We need a light shield round the lower end of a UV camera's objective, in an analyzer whose working space is lit and opened daily. Measure out from the optical plate's face, sideways from the optical axis, and up from the bench.

The objective is 32 mm across, stands 38 mm out and ends at height 385. Its front glass is 22 mm across, at 387. It looks down on a slit 50 mm long, parallel to the plate, at 226, and nothing may cut into that view. The plate has M3 threads 41 mm to each side, at 372 and 416.

The cabinet's upper cover has its floor at 402 to 406. The shield passes through an opening there that is 72 mm wide and reaches 62 mm out. Beside the opening only the first 11 mm from the plate are free. The camera shelf begins at 470.

It bears only its own weight and is wiped with 70% ethanol. Yearly need: 200.

A box of 1.5 mm steel, open at the top, is enough for a shield that carries nothing. It is laser-cut, folded and coated in matt black powder, so that little light is thrown back at the lens.

The floor lies at height 361, 24 mm below the objective, and has one 28 mm hole. A line from the slit's end, 25 mm off the axis, to the glass's edge at 11 mm is 13.3 mm off the axis there. The hole's 14 mm radius therefore clears the view and lets in little else.

The box is 68 mm wide and 60 mm deep, which leaves 2 mm to the cover's opening on each side and in front. It rises to 424, above the cover's floor, so the gap round it doesn't look straight at the lens.

Two flanges turn outwards against the plate and reach 46.5 mm from the axis. Their four 3.4 mm holes lie outside the box, where a key reaches the screws from the front.

The model, in OpenSCAD:

```openscad
// Hood. x runs out from the plate's face, y sideways from the optical axis,
// z up from the floor's underside, which lies 361 mm above the bench.

$fn = 96;

SHEET = 1.5;
BEND = 2 * SHEET; // outside radius
REACH = 38;
HOOD_X = 60;
HOOD_HALF = 34;
HOOD_H = 63;
HOOD_SCREWS = [for (s = [-1, 1], z = [11, 55]) [s * 41, z]];
CLEAR = 3.4; // M3
eps = 0.01;

function arc(r, from, to, steps = 24) =
    [for (i = [0 : steps])
        let (a = from + (to - from) * i / steps)
        [BEND + r * cos(a), BEND + r * sin(a)]];

// A square bend along the outside corner, which runs up z from the origin.
// The parent face runs off along x, the leg along y; wings lengthen the leg to close a corner.
module flange(span, length, wings = [0, 0], t = SHEET) {
    linear_extrude(span)
        polygon(concat(
            [[BEND + eps, 0]],
            arc(BEND, 270, 180),
            [[0, BEND + eps], [t, BEND + eps]],
            arc(BEND - t, 180, 270),
            [[BEND + eps, t]]
        ));
    translate([0, BEND, -wings[0]])
        cube([t, length - BEND, span + wings[0] + wings[1]]);
}

difference() {
    union() {
        // front
        translate([HOOD_X - SHEET, BEND - HOOD_HALF, BEND])
            cube([SHEET, 2 * (HOOD_HALF - BEND), HOOD_H - BEND]);

        // floor
        translate([HOOD_X, HOOD_HALF - BEND - 1, 0])
            rotate([90, 0, 0])
                rotate([0, 0, 90])
                    flange(2 * (HOOD_HALF - BEND - 1), HOOD_X - 0.5, [2.2, 2.2]);

        // sides, each with a screw flange
        for (m = [0, 1])
            mirror([0, m, 0]) {
                translate([HOOD_X, HOOD_HALF, BEND + 1])
                    mirror([1, 1, 0])
                        flange(HOOD_H - BEND - 1, HOOD_X - BEND, [BEND + 1, 0]);
                translate([0, HOOD_HALF - SHEET, 0])
                    flange(HOOD_H, 14);
            }
    }

    for (p = HOOD_SCREWS)
        translate([-eps, p[0], p[1]])
            rotate([0, 90, 0])
                cylinder(d = CLEAR, h = SHEET + 2 * eps);

    translate([REACH, 0, -eps])
        cylinder(d = 28, h = SHEET + 2 * eps);
}
```
